An air slide steps LEDs along a bed by means of a spring strip with pawls. This part links the slide's table to the strip.

Datum: the inner of the upper two of four M4 threads in the table's upright rear face. The other upper one is 20 mm outboard, at the same height; the lower two, 14 mm below, stay empty.
1. The strip's spine is 9 mm wide, from 46 to 55 mm behind the table's face, and starts 58 mm inboard. Its top must lie 11.3 mm below the threads.
2. M3 screws hold the strip from below at 52 and 23 mm inboard and 4 mm outboard, on the spine's middle. Its pawls hang in front of the spine and need free room above them.
3. Stroke is 30 mm inboard, at 200 mm/s. If an LED jams, up to 100 N acts about 40 mm behind the table's face.
4. Screw heads on the bed pass underneath, up to 13.3 mm below the threads.

Twenty right-hand ones a year.

The strip sits well behind the slide and mostly inboard of it, so the bar is an L in plan. An arm 34 mm wide reaches back over the bed, and a beam 9 mm wide and 85 long runs along the strip's spine. The space in front of the beam stays open for two of the three pawls. The outermost runs 16 mm under the arm: its root lies flat against it, but its finger slopes down from there and has 3.8 mm above it at the arm's edge, where it lifts by less than 1 mm.

Both are 6 mm thick. Their underside is level with the strip's top and clears the screw heads below by 2 mm. At the front a 5 mm thick upstand lies against the table and takes the two M4 screws, whose heads clear the arm by 1.8 mm.

A jam puts 100 x 40 = 4,000 N mm into the arm. On a 6 x 34 mm section that is 3.5 MPa. The beam is weaker: at the innermost pawl the 100 N acts 11 mm in front of its middle and 12 mm below it. On 9 x 6 mm, less a 3 mm screw hole, that makes 14 + 33 in bending and 3 in line, or 50 MPa. 6061-T6 yields at about 240 MPa, so aluminium serves and keeps the moving mass low. It is milled from 6061-T6 bar and anodised, with a 7 mm radius in the inner corner. Three M3 threads go right through the beam.

The model, in OpenSCAD:

```openscad
// Right shuttle bar. x runs outboard, y to the rear, z up; the brief's datum thread lies at (102, -29, 21.3).

$fn = 96;
eps = 0.01;

CLEARANCE = 4.5;  // M4
BED_Y = [-68, 32];
BED_Z = [-14, 1.8];
SHUTTLE_X = 20;
SHUTTLE_BAR_Z = [10, 16];
SHUTTLE_BEAM = [44, 129, 17, 26];  // inner, outer, root, rear
PAWL_SCREWS = [50, 79, 106];

// Shuttle slide
stroke = 30;
width = 25;
height = 39;
dead = 52;
slide_length = dead + stroke;

inner = SHUTTLE_BEAM[0];
outer = SHUTTLE_BEAM[1];
root = SHUTTLE_BEAM[2];
rear = SHUTTLE_BEAM[3];
bottom = SHUTTLE_BAR_Z[0];
top = SHUTTLE_BAR_Z[1];
face = BED_Y[0] + height;
plate = 5;

// The upper two threads in the slide's table, which has run out by its stroke: x, z
shuttle_bar_screws = [
    for (back = [30, 10])
        [SHUTTLE_X + slide_length - back + stroke,
         BED_Z[1] + width / 2 + (width - 11) / 2]
];
bridge = shuttle_bar_screws[0][0] - 7;

module bar_outline() {
    // Rounds only the inner corner, where the bridge meets the beam
    offset(r = -7) offset(delta = 7)
        polygon([
            [bridge, face], [outer, face], [outer, rear],
            [inner, rear], [inner, root], [bridge, root]
        ]);
}

module shuttle_bar() {
    difference() {
        union() {
            translate([0, 0, bottom])
                linear_extrude(top - bottom)
                    bar_outline();
            translate([bridge, face, bottom])
                cube([outer - bridge, plate, BED_Z[1] + width - bottom]);
        }

        // Holes for screws into the slide's table
        for (s = shuttle_bar_screws)
            translate([s[0], face - eps, s[1]])
                rotate([-90, 0, 0])
                    cylinder(d = CLEARANCE, h = plate + 2 * eps);

        // Pawl screws
        for (x = PAWL_SCREWS)
            translate([x, (root + rear) / 2, bottom - eps])
                cylinder(d = 3, h = top - bottom + 2 * eps);
    }
}

shuttle_bar();
```
